- Anchors the adjuster that straightens a folding leaf from front to back. A nut on a threaded stud pushes a sleeve forward, and this part passes the push into the leaf's middle.
- Datum: the lower front edge of the leaf, a 50 mm square tube with a flat underside between corners of 6 mm radius.
- The stud is M16, level, and runs front to back 18.5 mm below the underside. Its tip ends 7 mm behind the leaf's front face, and moves as the nut is turned.
- The sleeve round the stud is 26.9 mm outside and 21.7 mm inside. It bears on this part from behind and is cut to suit; its other end is level with the leaf's rear face.
- Allow for 3 kN of thrust, estimated to move the leaf's middle by 1 mm; to be tested.
- 300 a year, in damp surroundings.

The thrust arrives 18.5 mm below the leaf and tries to fold the plate about its upper edge. That is 3,000 x 18.5 = 55,500 N mm. On a section of 40 x 10 mm it gives 83 MPa, which suits S235. A 6 mm plate would reach 231 MPa, practically its yield point.

The outline is a 40 mm square, cut by laser and powder coated after welding. It leaves over 6 mm beside and below the sleeve for a fillet weld, which only has to hold the sleeve in place, as the thrust presses it on. Its straight upper edge lies against the tube and is welded there. The plate's front is flush with the leaf's, so 6 of its 10 mm lie under the tube's round corner and 4 mm touch the flat. The groove at the front is filled with weld, and the rear gets a 4 mm fillet before the sleeve goes on, whose top lies only 5 mm below the leaf.

The 17 mm hole lets the M16 stud's tip move in and out as the nut is set. It is smaller than the sleeve's bore, so the sleeve's whole end has steel to press on.

CAD program (CadQuery, mm):

```python
"""Truss plate. The origin is the middle of its upper rear edge, 10 mm behind the leaf's lower front edge; y points up and z forward."""

import cadquery as cq

TABLE_H = -1.5  # top of the leaf's edge bar, from the leaf's hinge axis; it cancels out in this part
LEAF_TUBE = (50, 50, 4, 6)
LIGHT_PIPE = (25, 2)
CORNER_R = 2  # of pieces cut from plate
CLEARANCE = {4: 4.5, 5: 5.5, 6: 6.6, 8: 9, 10: 11, 16: 17, 18: 19}
ADJUSTER_THREAD = 16
EDGE_BAR = (18, 20)
LEAF_TUBE_HS = [TABLE_H - EDGE_BAR[1] - LEAF_TUBE[1] * (k + 0.5) for k in range(3)]
LEAF_BOTTOM_H = LEAF_TUBE_HS[2] - LEAF_TUBE[1] / 2
TRUSS_PLATE, TRUSS_PLATE_T = 40, 10
TRUSS_FOOT = (70, 40, 6)
TRUSS_H = LEAF_BOTTOM_H - TRUSS_FOOT[2] - LIGHT_PIPE[0] / 2

plate = (
    cq.Workplane("XY")
    .center(0, -TRUSS_PLATE / 2)
    .rect(TRUSS_PLATE, TRUSS_PLATE)
    .extrude(TRUSS_PLATE_T)
    .edges("|Z")
    .fillet(CORNER_R)
    .faces(">Z")
    .workplane(origin=(0, TRUSS_H - LEAF_BOTTOM_H, 0))
    .hole(CLEARANCE[ADJUSTER_THREAD])
)

result = plate
```
